When a pool robot's pump stops, dirt must not fall back out through the inlet in its basket's floor. Design the one-way valve that prevents this.

The inlet is 134 mm wide and 19 mm long, with a flat rim on top. Take the line of three screws in front of it as datum: they are 2.9 mm, 50 mm apart, the middle one on the centre line. The opening runs from 11 to 30 mm behind that line, and its rim to 35 mm. A bar 2 mm thick lies under the screws' heads and presses down from 4.5 mm ahead of the line to 6.5 mm behind it.

In use, 11.5 m³/h comes up through the opening and pushes with about 4 N; the valve must open at least 45°. Leaves, grit and chlorinated water pass it for years. 30,000 a year.

A sheet of rubber that bends along the clamp bar's edge needs no hinge for grit to jam. Silicone stays supple in chlorinated water, and a flat shape can be die-cut from sheet without a mould.

The sheet is 1.5 mm thick. From the bar to its free edge it is 29.5 mm long and 146 mm wide. With a modulus of about 3 MPa, roughly 1 N spread over the opening bends it by 45°, against the 4 N with which the flow pushes there, so it costs the pump little. When the flow stops, the sheet springs flat again.

It overlaps the opening by nearly 6 mm at the sides and rear, so a little grit on the rim or a slightly crooked fit still leaves it covered. The corners are rounded by 4 mm. Three 3.2 mm holes pass the screws.

The part in CadQuery (millimetres):

```python
"""Inlet flap. Lifts under suction, and keeps the dirt in when the pump stops.

The line of screws lies at y = 59, +y points to the rear, and the underside at z = 0 rests on the inlet's rim.
"""

import cadquery as cq

THROAT = (70, 67, 92)
INLET_SCREWS = [(x, 59) for x in (-50, 0, 50)]

INLET_FLAP_T = 1.5
FRONT, REAR = INLET_SCREWS[0][1] - 4.5, THROAT[2] + 3

result = (
    cq.Workplane("XY")
    .center(0, (FRONT + REAR) / 2)
    .rect(2 * (THROAT[0] + 3), REAR - FRONT)
    .extrude(INLET_FLAP_T)
    .edges("|Z")
    .fillet(4)
    .faces(">Z")
    .workplane(origin=(0, 0, 0))
    .pushPoints(INLET_SCREWS)
    .hole(3.2)
)
```
